The weak spot of a vacuum interrupter is the line where metal meets ceramic: a strong electric field there starts a flashover. I need a screen inside each end of ours, ideally one shape for both.

Each end is a stainless steel cup, 84 mm inside, with a flat floor. The ceramic tube, also 84 mm inside, begins 12 mm from that floor, and the joint to be screened lies at its end. The screen stands on the floor and has the cup's potential. At the fixed end a getter ring, 60 mm across and 1 mm thick, lies centred on the floor. At the moving end a 50 mm bellows stands there instead.

Facing the fixed end's screen, 27 mm from the floor, is a rounded copper ring 72 mm across. It takes half of the 75 kV impulse, 37.5 kV. Everything is brazed in a furnace and then stays below 0.01 Pa, so no closed pockets. Yearly need: 9,000.

To shade the joint, the screen has to stand past it. It is a round collar 18 mm high, which reaches 6 mm beyond the end of the ceramic. Its outside diameter of 76 mm leaves 4 mm to the cup and the ceramic.

I spin it from 1 mm 304L. Stainless steel expands with the cup it is brazed to, and a spun part needs only a former. The floor has a 61 mm hole, which clears the getter by 0.5 mm all round and the bellows by 5.5 mm, so one shape serves both ends. A flat rim round the hole is left for the braze.

A bare sheet edge would raise the field just where the copper ring is nearest. The rim is therefore curled inward to a radius of 2 mm, which leaves about 9 mm to that ring: 37.5 / 9 = 4.2 kV/mm on average. The curl stops after 270 degrees, so that the room inside it can be pumped out.

The part in FreeCAD (millimetres):

```python
"""End shield. Screens the braze between metal and ceramic from the field."""

from math import cos, radians, sin

import FreeCAD as App
import Part
from FreeCAD import Vector


def polar(centre, radius, angle):
    return Vector(centre[0] + radius * cos(radians(angle)), 0, centre[1] + radius * sin(radians(angle)))


END_CUP_H = 14
SHIELD_T = 1
END_SHIELD_R = 38
END_SHIELD_H = END_CUP_H + 4
BEND_R = 3
CURL_R = 2
CURL_ANGLE = 270
GETTER = (50, 60, 1)


def line(a, b):
    return Part.LineSegment(a, b).toShape()


def arc(centre, radius, start, end):
    return Part.Arc(*(polar(centre, radius, a) for a in (start, (start + end) / 2, end))).toShape()


bore = GETTER[1] + 1
bend = (END_SHIELD_R - SHIELD_T - BEND_R, SHIELD_T + BEND_R)
rim = (END_SHIELD_R - CURL_R, END_SHIELD_H - CURL_R)

# The section of a bent sheet, in the XZ plane
section = Part.Wire([
    line(Vector(bore / 2, 0, 0), polar(bend, BEND_R + SHIELD_T, -90)),
    arc(bend, BEND_R + SHIELD_T, -90, 0),
    line(polar(bend, BEND_R + SHIELD_T, 0), polar(rim, CURL_R, 0)),
    # A rolled rim, which hides the sheet's edge from the field; it stays open, to be pumped out.
    arc(rim, CURL_R, 0, CURL_ANGLE),
    line(polar(rim, CURL_R, CURL_ANGLE), polar(rim, CURL_R - SHIELD_T, CURL_ANGLE)),
    arc(rim, CURL_R - SHIELD_T, CURL_ANGLE, 0),
    line(polar(rim, CURL_R - SHIELD_T, 0), polar(bend, BEND_R, 0)),
    arc(bend, BEND_R, 0, -90),
    line(polar(bend, BEND_R, -90), Vector(bore / 2, 0, SHIELD_T)),
    line(Vector(bore / 2, 0, SHIELD_T), Vector(bore / 2, 0, 0)),
])

result = Part.Face(section).revolve(Vector(0, 0, 0), Vector(0, 0, 1), 360)
Part.show(result)
```
